A 6306 ball bearing (30 x 72 x 19 mm) sits in the front flange of a servo motor and must not move rearward when the shaft is pushed with 392 N. Design the part that holds it. Taking the bearing's rear face as datum, the aluminium round the bearing ends 0.2 mm ahead of it, with four M4 threads on a radius of 41.5 mm, at 45° to the flange's sides. Only the outermost 5 mm of the outer ring may be touched, as seal and inner ring lie inside. The winding's end insulators begin 5 mm behind the datum, outside a radius of 48.5 mm, and its coils 6.5 mm behind it. Yearly need: 3,000.

A flat plate is enough: 392 N shared by four screws is 98 N each. I laser-cut it from 4 mm S235, which needs no press tool at 3,000 a year, then drill and countersink it in a jig and zinc-plate it.

The bore is 63 mm, so the plate laps the 72 mm ring by 4.5 mm all round and clears the seal. Because the ring stands 0.2 mm proud of the aluminium, the plate clamps the ring before it can meet the flange.

With 6.5 mm to the coils and 4 mm of plate, only 2.5 mm is left. Cap heads, 4 mm high, would hit the coils, so the screws are countersunk flush. The outline is a 76 mm square with 13 mm corner radii: the corners carry the screws, and the sides stay close to the bearing.

The part in OpenSCAD (millimetres):

```openscad
// Bearing keeper.

$fn = 96;

CLEAR = 4.5;  // M4
COUNTERSINK = 9;
KEEPER_SIDE = 76;
KEEPER_T = 4;
KEEPER_BORE = 63;
KEEPER_R = 41.5;
CORNER_R = 13;

eps = 0.01;

module rounded_square(side, r) {
    offset(r = r) square(side - 2 * r, center = true);
}

// Through hole with a 90 degree countersink, its mouth at z = KEEPER_T
module countersunk_hole() {
    sink = (COUNTERSINK - CLEAR) / 2;
    rotate_extrude()
        polygon([
            [0, -eps],
            [CLEAR / 2, -eps],
            [CLEAR / 2, KEEPER_T - sink],
            [COUNTERSINK / 2 + eps, KEEPER_T + eps],
            [0, KEEPER_T + eps]
        ]);
}

difference() {
    linear_extrude(KEEPER_T)
        difference() {
            rounded_square(KEEPER_SIDE, CORNER_R);
            circle(d = KEEPER_BORE, $fn = 192);
        }
    for (a = [45 : 90 : 315])
        rotate([0, 0, a])
            translate([KEEPER_R, 0, 0])
                countersunk_hole();
}
```
